- Job: keep sweat and splashes out of a prosthetic forearm where its power key and charging port pass through the cover. The key must still work from outside.
- Datum: the key's axis, on the cover's flat outer land; z points outward.
- Key: round cap of 8 mm, standing 1.8 mm above the land. It latches with 2.5 mm of travel, through an 11 mm hole.
- Port: 8 mm round, 13 mm along x from the key, also 1.8 mm above the land, through a 9 mm hole. A plug goes in and out daily.
- Room: a recess round both, 7.2 mm in radius about each axis.
- 300 a year.

One piece has to flex over a moving key and seal round a fixed port, so I mould a mat in NBR and bond it to the land. It is 1 mm thick and 7 mm in radius about both axes, which leaves 0.2 mm to the recess. Beside the 11 mm hole that gives a bonding ring 1.5 mm wide.

Over the key the mat rises into a hollow dome. Its room is 1.9 mm high, so it clears the resting key by 0.1 mm, and it narrows to 8.4 mm across, 0.2 mm off the cap all round. The top is 0.9 mm thick and moves down with the key into the hole.

The port's hole is 7.4 mm, so the rubber stretches by 0.6 mm and grips the 8 mm barrel without glue.

The dome's room opens downward and narrows toward its top. The mould can part at the flat underside, and its lower half forms the room without a slide.

The part in CadQuery (millimetres):

```python
"""Panel seal. The key's dome is at the origin."""

import cadquery as cq

STRETCH = 0.3
BOARD_T = 1
POWER_BOARD_Y = 13
POWER_SWITCH = (-9.5, -70)
CHARGE_PORT = (3.5, -70)
PANEL_PART_H = 14
PANEL_Y, SEAL_R, SEAL_T, DOME_D, DOME_WALL = 26.2, 7, 1, 11, 0.9  # a rubber mat, bonded on a flat land, covers the key and grips the port
PUSH_CAP_D = 8
PORT_D = 8


def cone(bottom_r, top_r, height):
    return (
        cq.Workplane("XZ")
        .polyline([(0, 0), (bottom_r, 0), (top_r, height), (0, height)])
        .close()
        .revolve(360, (0, 0, 0), (0, 1, 0))
    )


port, room = CHARGE_PORT[0] - POWER_SWITCH[0], POWER_BOARD_Y + BOARD_T + PANEL_PART_H + 0.1 - PANEL_Y
seal = (
    cq.Workplane("XY")
    .center(port / 2, 0)
    .slot2D(port + 2 * SEAL_R, 2 * SEAL_R)
    .extrude(SEAL_T)
    .union(cone(DOME_D / 2 + 1.5 * DOME_WALL, PUSH_CAP_D / 2 + DOME_WALL, room + DOME_WALL))
    .cut(cone(DOME_D / 2, PUSH_CAP_D / 2 + 0.2, room))
    .cut(cq.Workplane("XY").center(port, 0).circle(PORT_D / 2 - STRETCH).extrude(SEAL_T))
)

result = seal
```
